Behind the left ear, the wire arm of a pair of glasses needs a dark, smooth cover that spreads its pressure on the skin. The wire's last 55 mm is a 1.2 mm round core of spring steel. Measured from the cover's mouth, it runs straight for 17 mm, bends down through 48 degrees at 25 mm radius, and runs straight for another 17.5 mm. The plane of the bend isn't upright: its lower side leans about 30 degrees in toward the head. The cover must go on past the wire's end, so that no metal can reach the skin, and must not slide off or turn when the glasses are pulled from the face. It is worn daily with sweat and skin oil. The arm can still be straight when the cover is put on. The need is 20,000 left-hand covers a year and the same number for the right.

A separate sleeve would need a bore 55 mm long and 1.2 across. The mould's pin for it would be 46 times as long as thick, and would bend under the melt. I use the wire itself as the core: PA6 is moulded on to the straight arm, then both are bent together, warm. The bend keeps the cover from sliding or turning. As it is straight when moulded, one mould makes left and right.

The wire is as slender as that pin, and would bend too if it were held only at the mouth: 0.01 MPa more pressure on one side would push its end over by 0.7 mm, and the wall is only 0.5. So the mould must also grip the wire between pairs of pins, about 18, 36 and 54 mm from the mouth, which draw back before the melt sets. Any hole that they leave must be filled, as it would bare the wire.

The sleeve is 2.2 mm across at the mouth, which leaves 0.5 mm of wall, and grows to 2.5 mm at 45 mm. From there it flattens smoothly into a paddle 11 mm wide and 2 thick, which spreads the pressure, and it ends 65 mm from the mouth, nearly 10 mm beyond the wire. The paddle curls away from the head at 20 mm radius, so its end doesn't dig in.

The part in FreeCAD (millimetres):

```python
"""Left tip."""

from math import cos, radians, sin
import FreeCAD as App
import Part
from FreeCAD import Vector

CORE_D = 1.2
EAR_STRAIGHT = 17
EAR_BEND = 48
EAR_R = 25
EAR_LEG = 17.5
TIP_D, SLEEVE_LENGTH, SLEEVE_STEP = 2.5, 45, 3
TIP_MOUTH_D = 2.2
PADDLE = [(48, 2.5, 2.7), (50, 2.5, 3.2), (52, 2.4, 4.2), (54, 2.3, 6), (55.5, 2.2, 8), (57, 2.1, 9.8), (58.5, 2, 10.8), (60, 2, 11), (61.5, 2, 10.3),
          (63, 1.9, 8.5), (64, 1.7, 6.3), (64.6, 1.3, 4.1), (64.9, 0.7, 2.1), (65, 0.3, 0.7)]  # from the mouth, thickness, width
PADDLE_FULL = 0.4  # the flatter a section, the fuller it is than an ellipse
PADDLE_TWIST, PADDLE_CURL_R = 3, 20  # it stands more upright than the ear bend, and curls gently away from the head
LEG = App.Placement(Vector(0, EAR_STRAIGHT, 0), App.Rotation(Vector(1, 0, 0), -EAR_BEND), Vector(0, 0, -EAR_R))
TIP = LEG * App.Placement(Vector(0, EAR_LEG, 0), App.Rotation(Vector(0, 1, 0), -PADDLE_TWIST))


def ear_path():
    bend_start, leg_start, leg_end = Vector(0, EAR_STRAIGHT, 0), LEG.Base, TIP.Base
    half = radians(EAR_BEND / 2)
    bend_middle = Vector(0, EAR_STRAIGHT + EAR_R * sin(half), -EAR_R * (1 - cos(half)))
    straight = Part.LineSegment(Vector(0, 0, 0), bend_start).toShape()
    bend = Part.Arc(bend_start, bend_middle, leg_start).toShape()
    return Part.Wire([straight, bend, Part.LineSegment(leg_start, leg_end).toShape()])


def wire(d, path):
    start = path.Edges[0]
    at = start.FirstParameter
    profile = Part.Wire(Part.makeCircle(d / 2, start.valueAt(at), start.tangentAt(at)))
    return path.makePipeShell([profile], True, False)


def tip_spine(core):
    """The tip's centre line, about the end of the core: y along the core, x through the paddle."""
    curl_middle, curl_end = (
        Vector(PADDLE_CURL_R * (1 - cos(radians(a))), PADDLE_CURL_R * sin(radians(a)), 0) for a in (22.5, 45)
    )
    curl = Part.Arc(Vector(0, 0, 0), curl_middle, curl_end).toShape()
    return core.Edges + [curl]


def along(spine, at):
    """The point and the direction at a length along the spine."""
    for edge in spine:
        if at <= edge.Length:
            break
        at -= edge.Length
    parameter = edge.getParameterByLength(at)
    return edge.valueAt(parameter), edge.tangentAt(parameter)


def tip_sections(spine):
    """Points round the tip at each of its rows: circles along the sleeve, full ovals in the paddle."""
    circle = [(cos(radians(a)), sin(radians(a))) for a in range(10, 360, 20)]
    sleeve = [(at, *[TIP_MOUTH_D + (TIP_D - TIP_MOUTH_D) * at / SLEEVE_LENGTH] * 2) for at in range(0, SLEEVE_LENGTH + 1, SLEEVE_STEP)]
    for at, thick, wide in sleeve + PADDLE:
        centre, ahead = along(spine, at)
        x_dir = ahead.cross(Vector(0, 0, 1)).normalize()
        y_dir = ahead.cross(x_dir)
        n = 2 + PADDLE_FULL * (wide / thick - 1)
        points = []
        for u, v in circle:
            size = 1 / 2 / (abs(u) ** n + abs(v) ** n) ** (1 / n)
            points.append(centre + x_dir * (thick * u * size) + y_dir * (wide * v * size))
        yield points


core = ear_path()
core.Placement = TIP.inverse()
spine = tip_spine(core)

sections = []
for points in tip_sections(spine):
    curve = Part.BSplineCurve()
    curve.interpolate(Points=points, PeriodicFlag=True, Parameters=[float(i) for i in range(len(points) + 1)])
    sections.append(Part.Wire(curve.toShape()))
tip = Part.makeLoft(sections, True, False, False, 8)
tip = tip.cut(wire(CORE_D, core))

result = tip
Part.show(result)
```
